To open the valve at the end of a pot-filling spout, the user pushes a small lever that stands out from a round knob. The knob offers a flat spot face, 10 mm across and 12.5 mm from its turning axis, with an M6x0.75 thread running inward. On the turning axis there is a 9 mm well for a screw, which must stay clear. The water outlet, 23 mm across, lies parallel to the lever when the valve is shut, with its centre 38 mm away. Wet fingers turn the valve through 90° and may push the lever's end with 50 N. The yearly number is 3,000.

A plain round pin is enough: turned from C360 bar, then chromed. It is 9 mm thick, so its shoulder sits fully on the 10 mm spot face, and 34 mm long, which puts its end 46.5 mm from the turning axis. Beside the outlet it leaves 38 − 11.5 − 4.5 = 22 mm for a finger. The free end is rounded by 1.5 mm.

The stud is 8 mm long. From a face at 12.5 mm it ends 4.5 mm from the axis, just at the wall of the screw's well. A 5 mm relief behind the thread lets the shoulder pull up tight. That relief is the weak section: 50 N at 35.5 mm is 1,775 N·mm, and 1,775 / 12.3 = 145 MPa, which drawn bar carries.

The part in CadQuery (millimetres):

```python
"""Pin lever. Z runs along the pin to its free end, from 0 at the shoulder, which sits 12.5 mm from the knob's turning axis."""

import cadquery as cq

# M6 fine thread
THREAD_D = 6
THREAD_PITCH = 0.75
THREAD_NECK = 5
THREAD_RELIEF = 1.5
PIN_D = 9
PIN_L = 34
PIN_STUD = 8


def stud(length):
    lead = round(0.7 * THREAD_PITCH, 1)
    neck = cq.Workplane("XY").circle(THREAD_NECK / 2).extrude(-THREAD_RELIEF)
    shank = (
        cq.Workplane("XY", origin=(0, 0, -length))
        .circle(THREAD_D / 2)
        .extrude(length - THREAD_RELIEF)
        .faces("<Z")
        .edges()
        .chamfer(lead)
    )
    return neck.union(shank)


def make_pin_lever():
    pin = (
        cq.Workplane("XY")
        .circle(PIN_D / 2)
        .extrude(PIN_L)
        .faces(">Z")
        .edges()
        .fillet(1.5)
    )
    return pin.union(stud(PIN_STUD))


result = make_pin_lever()
```
